- Front half of a two-grip handle round a mixer's motor. Datum: motor axis, z = 0 at the collar joint, positive toward the paddle.
- Motor: 81 mm square body with 4 mm ears centred on z = 0, screws at (±26, ±58). Corner bosses, 11 mm across at (±34, ±34), run forward to the gearbox at z = 15.
- Rear half: the joint runs from z = 0 at the collar to -16.5 at the cord and -47 at the grips' upper ends.
- Hands: centred at x = ±126, 100 N each; total width below 320 mm.
- Trigger: 22 mm wide, pivot 4 x 16 mm at (-126, 2, -29.5); its button comes out at the front from y = 25.5 to 57.5.
- Switch carrier: screws at (-135, 20.5) and (-128, 64), seats at z = -42. The dial carrier mirrors these.
- Dial: 30 mm wheel at (121, 42, -47.5), reached by the thumb from the motor side.
- Cord: 7.5 mm thick, leaves downward at (-126, -96, -16.5) through a 15 mm sleeve neck; clamp screws at (-126 ± 7.3, -55, -21.5).
- Dust, splashes, drops. 30,000 a year.

The shape is curved, hollow and full of seats, and the user must be insulated from the wiring. Moulded PA6-GF30 with a 2.8 mm wall suits all of that.

The grips are about 32 mm wide and 35 mm deep below the trigger, and the closed frame ties both their ends to the collar. The frame is 287 mm wide.

All fittings go in from behind. The trigger's pivot drops into two open seats, and the carriers and the cord clamp screw to bosses that point the same way. Little forks keep the leads clear of the joint.

Ten screws close the handle: four through the motor's ears and three in each side of the frame. Their heads sit in deep wells at the front. The six outer bosses have shallow sockets that locate the rear half.

A lip 1.2 mm thick and 3 mm high stands along the joint, to enter a rebate in the other half and keep dust out. Raised rims surround the trigger and dial.

CAD program (build123d, mm):

```python
"""Front handle shell."""

import functools
import math
from build123d import *

CUT = Mode.SUBTRACT
PLAY = 0.3
DRAFT = 0.6
FLANGE = (41.5, 46, 34, 5.5)
MOTOR_CASE = (40.5, 40.5, 21, 17.7)
WALL = 2.5
EAR_T = 4
EAR_HOLE = (26, 58)
SMALL_PILOT = 2.4
SCREW_HOLE = 4.3
BOSS_D = 8.4
SMALL_BOSS_D = 6.2
WELL_D = 8.4
SCREW_FLOOR = 3
FRAME = [(-20, 45, -20, 73, 15, 15, 2), (0, 45, 0, 73, 15, 15, 2), (20, 45, 20, 73, 15, 15, 2), (42, 45, 36, 73, 15, 16, 2),
         (65, 53, 51, 80, 18, 19, 2), (85, 66, 70, 94, 17, 21, 2), (101, 69, 97, 97, 14, 17, 2.2), (108, 67, 124, 98, 15, 18, 2.3),
         (109, 64, 144, 90, 15, 19, 2.5), (109, 57, 143, 62, 27, 24, 2.6), (109, 40, 143, 40, 21, 28, 2.6), (109, 19, 143, 19, 20, 26, 2.6),
         (110, -2, 142, -2, 20, 17, 2.3), (110, -29, 142, -29, 20, 15, 2.2), (110, -54, 142, -58, 18, 15, 2.2), (109, -63, 139, -88, 16, 16, 2.1),
         (102, -65, 108, -98, 15, 15, 2), (85, -59, 76, -85, 13, 16, 2), (62, -50, 54, -76, 13, 15, 2), (41, -45, 36, -73, 14, 15, 2),
         (20, -45, 20, -73, 15, 15, 2), (0, -45, 0, -73, 15, 15, 2), (-20, -45, -20, -73, 15, 15, 2)]
SHELL, RIB, GRIP_X, COLLAR, COLLAR_Z = 2.8, 1.8, 126, (47.5, 55, 32, 13.5), (-11.5, 13)
GRIP_SCREWS, BOSS_REACH = [(118, 78), (GRIP_X, -27), (107, -80)], 32
LIP = (1.45, 2.65, 3)
REBATE = (1.35, 4.6, 4)
DECK_Z = -42
DECK_T = 2
DECK_EARS = [(135, 20.5), (128, 64)]
OUTLET_D = 29
OUTLET_Y = -96
OUTLET_Z = -16.5
SLEEVE_NECK = 15
CLAMP_Y = -55
CLAMP_Z = -21.5
CLAMP_PITCH = 14.6
CLAMP_GAP = 6
TRIGGER_WIDTH = 22
TAIL_WIDTH = 10
TAIL_R = 3
SHROUD_Y = 41.5
SHROUD_Z = -17
SHROUD_LENGTH = 32.3
PIVOT_Y = 2
PIVOT_Z = -29.5
PIVOT = (4, 16)
WHEEL_AT = (121, 42)
WHEEL_Z = -47.5
WHEEL_T = 6
WHEEL_WINDOW = 26
WIRE_D, WIRE_WAY = 2.2, [(116, 66), (109, 73), (97, 78), (78, 74), (58, 64), (34, 66.5), (24, 66.5)]


def tan(degrees):
    return math.tan(math.radians(degrees))


def polar(r, degrees, about=(0, 0)):
    return about[0] + r * math.cos(math.radians(degrees)), about[1] + r * math.sin(math.radians(degrees))


def ease(value, start, end):
    t = min(max((value - start) / (end - start), 0), 1)
    return t * t * (3 - 2 * t)


def seam(x, y):
    """Where the handle's shells meet: level at the collar, swept back to the slanted grips."""
    return (OUTLET_Z - 30.5 * ease(y, -85, 45)) * ease(abs(x) + 12 * ease(y, 40, 105), 42, 114)


CORNERS = [(i * FLANGE[2], j * FLANGE[2]) for i in (-1, 1) for j in (-1, 1)]
EAR_SCREWS = [(i * EAR_HOLE[0], j * EAR_HOLE[1]) for i in (-1, 1) for j in (-1, 1)]
SHELL_SCREWS = EAR_SCREWS + [(i * x, y) for i in (-1, 1) for x, y in GRIP_SCREWS]
CLAMP_SCREWS = [(-GRIP_X + i * CLAMP_PITCH / 2, CLAMP_Y) for i in (-1, 1)]
BASE_SCREWS, WHEEL_SCREWS = ([(i * x, y) for x, y in DECK_EARS] for i in (-1, 1))


def post(spots, d, z0, z1, draft=0, mode=Mode.ADD, on=Plane.XY):
    """Round posts or holes, d across at z0, that widen toward z1 by the draft."""
    high = abs(z1 - z0)
    ends = [Plane((x, y, z0), z_dir=(0, 0, z1 - z0)) for x, y in spots]
    add([on * (Solid.make_cone(d / 2, d / 2 + high * tan(draft), high, p) if draft else Solid.make_cylinder(d / 2, high, p)) for p in ends], mode=mode)


def rib(x, y, width, length, z0, z1, draft=DRAFT, mode=Mode.ADD):
    """A block or pocket that has this size at z0 and widens toward z1 by the draft."""
    more = 2 * abs(z1 - z0) * tan(draft)
    loft([Face.make_rect(width + m, length + m, Plane((x, y, z))) for z, m in ((z0, 0), (z1, more))], ruled=True, mode=mode)


def face_at(part, z):
    return part.faces().filter_by(Plane.XY).filter_by_position(Axis.Z, z - 0.01, z + 0.01)[0]


def barrel(outline, inset=0):
    """A square with bulged sides and round corners."""
    w, h, c, r = outline
    corners, crowns = [(c, -c), (c, c), (-c, c), (-c, -c), (c, -c)], [(w - r, 0), (0, h - r), (r - w, 0), (0, r - h)]
    return Face(Wire([Edge.make_three_point_arc(*p) for p in zip(corners, crowns, corners[1:])]).offset_2d(r - inset))


def barrel_loft(outline, *levels, y=0, ruled=True, mode=Mode.ADD):
    """Levels are z and inset."""
    loft([Pos(0, y, z) * barrel(outline, inset) for z, inset in levels], ruled=ruled, mode=mode)


def full_round(angle, n):
    """A point of the unit circle, made fuller by n."""
    c, s = polar(1, angle)
    return polar((abs(c) ** n + abs(s) ** n) ** (-1 / n), angle)


def frame_section(row, inset):
    x0, y0, x1, y1, back, front, n = row
    middle, across, points = Vector(x0 + x1, y0 + y1) / 2, Vector(x1 - x0, y1 - y0) / 2, []
    for angle in range(-135, 226, 15):
        c, s = full_round(angle, n)
        x, y, _ = middle + across * (1 - inset / across.length) * c
        steep = math.hypot(1, seam(x + 0.5, y) - seam(x - 0.5, y))
        points.append((x, y, seam(x, y) + ((front if s > 0 else back) - inset * steep) * s))
    return Wire([Edge.make_spline(points[k:k + 7], parameters=list(range(7))) for k in (0, 6, 12, 18)])


def frame_rows():
    return [[((1 - t) ** 2 * a + (1 + 2 * t - 2 * t * t) * b + t * t * c) / 2 for a, b, c in zip(*three)]
            for three in zip(FRAME, FRAME[1:], FRAME[2:]) for t in (0.25, 0.75)]


@functools.cache
def handle_body(inset):
    """Frame, collar and cord outlet as one solid, so far inside the skin."""
    with BuildPart() as body:
        barrel_loft(COLLAR, (COLLAR_Z[0] + inset, inset + 0.8), (0, inset), (COLLAR_Z[1] - inset, inset + 1), ruled=False)
        fillet(body.edges().group_by(Axis.Z)[0] + body.edges().group_by(Axis.Z)[-1], 4 - inset)
        add(Solid.make_loft([frame_section(row, inset) for row in frame_rows()]))
        split(bisect_by=Plane.YZ)
        mirror(about=Plane.YZ)
        post([(OUTLET_Z, -GRIP_X)], OUTLET_D - 2 * inset, OUTLET_Y + inset, OUTLET_Y + 26, -2, on=Plane.ZX)
        if not inset:  # raised rims round the speed wheel and the trigger
            with BuildSketch(Plane.YZ.offset(WHEEL_AT[0] - 9.5)), Locations((WHEEL_AT[1], WHEEL_Z + DECK_T / 2)):
                SlotOverall(42, 18)
            extrude(amount=-4, taper=40)
            with BuildSketch(Plane.XY.offset(SHROUD_Z)), Locations((-GRIP_X, SHROUD_Y)):
                RectangleRounded(TRIGGER_WIDTH + 2 * WALL, SHROUD_LENGTH + 2 * WALL, 4)
            extrude(amount=-19, taper=-4)
            fillet(face_at(body, SHROUD_Z).edges(), 1)
    return body.part


def beyond_seam(side, shift=0):
    """What lies past the seam, seen from the front (1) or rear (-1) shell."""
    strips, sections = [range(x, x + 25, 6) for x in range(-180, 180, 24)], []
    for y in range(-130, 131, 10):
        near = [Edge.make_spline([(x, y, seam(x, y) + side * shift) for x in xs], parameters=list(xs)) for xs in strips]
        sections.append(Wire(near + Wire.make_polygon([near[-1] @ 1, (180, y, -side * 150), (-180, y, -side * 150), near[0] @ 0], close=False).edges()))
    return Solid.make_loft(sections)


def seam_bead(outer, inner, high):
    """A band between two depths under the skin, along both edges of the frame and the collar's sides, that stands so high behind the seam."""
    def section(edge, opposite):
        across, points = (opposite - edge).normalized(), []
        for angle in range(180, 361, 30):
            c, s = full_round(angle, 3)
            x, y, _ = edge + across * (outer + (inner - outer) * (1 + c) / 2)
            points.append((x, y, seam(x, y) + 0.5 + (high + 0.5) * s))
        return Wire([Edge.make_spline(points, parameters=list(range(7))), Edge.make_line(points[-1], points[0])])

    with BuildPart() as bead:
        for a, b in ((0, 2), (2, 0)):
            add(Solid.make_loft([section(Vector(row[a:a + 2]), Vector(row[b:b + 2])) for row in frame_rows()]))
        extrude(barrel(COLLAR, (outer + inner) / 2), 8, both=True, mode=CUT)
        Box(2 * EAR_HOLE[0] + 16 - inner, 2 * EAR_HOLE[1], 20, mode=CUT)
        with BuildPart() as side:
            barrel_loft(COLLAR, (1, outer), (-high, outer + 0.1))
            barrel_loft(COLLAR, (1, inner), (-high, inner - 0.1), mode=CUT)
            Box(4 * COLLAR[0], 2 * MOTOR_CASE[1] + inner, 20, mode=Mode.INTERSECT)
        split(bisect_by=Plane.YZ)
        mirror(about=Plane.YZ)
        rib(-GRIP_X, OUTLET_Y, OUTLET_D - outer - inner, 36, OUTLET_Z - 8, OUTLET_Z + 8, 0, CUT)
    return bead.part


def shell_openings():
    """Ways for the motor with its bosses and ears, the cord sleeve and the speed wheel, half in each shell."""
    with BuildPart() as openings:
        barrel_loft(MOTOR_CASE, (-20, -PLAY), (20, -PLAY))
        post(CORNERS, 11.6, 1, 20)
        Box(2 * EAR_HOLE[0] + 13, 2 * EAR_HOLE[1] - 13, EAR_T + 2 * PLAY)
        post([(OUTLET_Z, -GRIP_X)], SLEEVE_NECK, OUTLET_Y - 1, OUTLET_Y + SHELL + 1, on=Plane.ZX)
        rib(WHEEL_AT[0] - 10, WHEEL_AT[1], 12, WHEEL_WINDOW, WHEEL_Z - WHEEL_T / 2 - 0.5, DECK_Z + 0.1, 0)
    return openings.part


def shell_hollow(side, fittings):
    """The inside of one half of the handle, round its fittings, and all that lies past its seam.
    The rims close on each other, and the front one's lip stands in a rebate of the rear one."""
    with BuildPart() as hollow:
        add([handle_body(SHELL), beyond_seam(side), shell_openings()])
        if side > 0:
            add(seam_bead(*LIP) - shell_openings(), mode=CUT)
        else:
            add(seam_bead(*REBATE))
        add(fittings, mode=CUT)
    return hollow.part


def front_hollow():
    x = -GRIP_X
    with BuildPart() as fittings:
        for side in (-1, 1):  # seats of the trigger's pivot
            rib(x + side * (TAIL_WIDTH / 2 + 1.6), PIVOT_Y, 2.4, 8, PIVOT_Z - PIVOT[0] / 2, 0)
        rib(x, PIVOT_Y, 20, PIVOT[0] + 0.2, PIVOT_Z, PIVOT_Z - 5, 0, CUT)
        post([(PIVOT_Y, PIVOT_Z)], PIVOT[0] + 0.2, x - 10, x + 10, mode=CUT, on=Plane.YZ)
        rib(x, PIVOT_Y + 18, TAIL_WIDTH, RIB, PIVOT_Z + TAIL_R, 0)  # the trigger rests here
        rib(x, CLAMP_Y, 28, 3, CLAMP_Z + CLAMP_GAP, 10)  # saddle of the cord clamp
        for spots, z in ((CLAMP_SCREWS, CLAMP_Z), (BASE_SCREWS + WHEEL_SCREWS, DECK_Z)):
            post(spots, SMALL_BOSS_D, z, z + BOSS_REACH, 1)
            post(spots, SMALL_PILOT, z, z + BOSS_REACH, -DRAFT, CUT)
        for u, v in [(i * u, v) for i in (-1, 1) for u, v in WIRE_WAY[2:5:2]]:  # forks hold the leads clear of the seam
            rib(u, v, RIB, 9, seam(u, v), 20)
            rib(u, v, 2 * RIB, WIRE_D, seam(u, v) + 6.5, seam(u, v) - 1, mode=CUT)
        for spot in SHELL_SCREWS:  # bosses; in the grips they have a socket for those of the rear shell
            z = seam(*spot) + EAR_T / 2
            post([spot], WELL_D + 4, z if spot in EAR_SCREWS else seam(*spot), z + BOSS_REACH, 1)
            post([spot], BOSS_D + 0.2, z, z - 2.5, 2, CUT)
            post([spot], SCREW_HOLE, z, z + SCREW_FLOOR, mode=CUT)
    return shell_hollow(1, fittings.part)


def front_pockets():
    """Wells for the screws, and the trigger's opening."""
    with BuildPart() as pockets:
        for spot in SHELL_SCREWS:
            post([spot], WELL_D, seam(*spot) + EAR_T / 2 + SCREW_FLOOR, seam(*spot) + BOSS_REACH, 1)
        rib(-GRIP_X, SHROUD_Y, TRIGGER_WIDTH + PLAY, SHROUD_LENGTH, PIVOT_Z - TAIL_R - 2, 0)
    return pockets.part


with BuildPart() as shell:
    add(handle_body(0))
    add([front_hollow(), front_pockets()], mode=CUT)

result = shell.part
```
